Operators let air into our turbomolecular pump by hand, often while the rotor still turns at 60,000 rpm. Design the screw they use. It must open within one turn, admit air slowly at first, and otherwise stay tight.

The aluminium housing offers an M8 x 1 thread. Its spot face, the datum, is 16 mm wide and sunk 3 mm into the wall. Round the thread's mouth is a gland 12 mm wide and 1.15 mm deep, holding an 8 x 1.5 O-ring. The wall ends 14.5 mm below the spot face, where another part begins and a slot leads to the rotor.

Inside there may be 0.5 mbar; the atmosphere then pushes the screw in with 0.1 × π × 6² = 11 N. It is worked with an ordinary hexagon key at every venting, in any mounting direction. We need 3,000 a year.

Opening and throttling are done by one turned part and the O-ring. Closed, the 14 mm head rests on the spot face and squeezes the ring to 1.15 mm. One turn lifts it by 1 mm. The gland is then 2.15 mm high, and the 1.5 mm ring lets go.

The air still has to pass a 1.5 mm bleed, which runs up from the tip to a cross hole 2.2 mm under the head. The cross hole lies in the thread relief. That relief starts 1.2 mm down when closed and rises to 0.2 mm after one turn, so it opens into the gland. Through 1.8 mm² about 1.8 × 0.2 = 0.36 l/s of air enters; venting at full speed is still to be tested.

The threaded end is 14 mm long and stops 0.5 mm before the wall's end. The 5 mm hexagon is only 2.5 mm deep, to keep solid metal over the bleed. It is used at every venting, so the material is 17-4PH, which is harder than 304.

The model, in OpenSCAD:

```openscad
// Vent screw.

$fn = 96;
eps = 0.1;

vent_m = 8;
vent_head = [7, 4.5];  // radius, height
vent_thread = 14;
vent_key = 5;
vent_socket = 2.5;
bleed_d = 1.5;
bleed_z = -2.2;

function slope(run, angle) = run * tan(angle);

function groove(r, floor, start, end) =
    [[r, start], [floor, start], [floor, end], [r, end]];

// From the tip to the shoulder at z = 0: chamfer, thread, relief, land for the O-ring.
function threaded_end(m, length) = concat(
    [[m / 2 - 0.7, -length], [m / 2, 0.7 - length]],
    groove(m / 2, m / 2 - 0.7, -3.2, -1.2),
    [[m / 2, 0]]
);

function plug_outline(m, length, head) = concat(
    threaded_end(m, length),
    [[head[0], 0], [head[0], head[1] - 0.4], [head[0] - 0.4, head[1]]]
);

module turned(outline) {
    rotate_extrude()
        polygon(outline);
}

// The room of a drilled hole, from z = 0 down.
module drilled(d, depth) {
    turned([
        [0, eps],
        [0, -depth - slope(d / 2, 20)],
        [d / 2, -depth],
        [d / 2, eps]
    ]);
}

module hex_socket(flats, top, depth) {
    translate([0, 0, top - depth])
        cylinder(r = flats / 2 / cos(30), h = depth + eps, $fn = 6);
}

difference() {
    turned(concat(
        [[0, -vent_thread]],
        plug_outline(vent_m, vent_thread, vent_head),
        [[0, vent_head[1]]]
    ));

    hex_socket(vent_key, vent_head[1], vent_socket);
    translate([0, 0, vent_head[1]])
        rotate([0, 0, 180 / $fn])
            drilled(vent_key, vent_socket + 0.5);

    // bleed passage
    translate([0, 0, -vent_thread])
        rotate([180, 0, 180 / $fn])
            drilled(bleed_d, vent_thread + bleed_z);
    translate([vent_m / 2, 0, bleed_z])
        rotate([0, 90, 0])
            drilled(bleed_d, vent_thread + bleed_z);
}
```
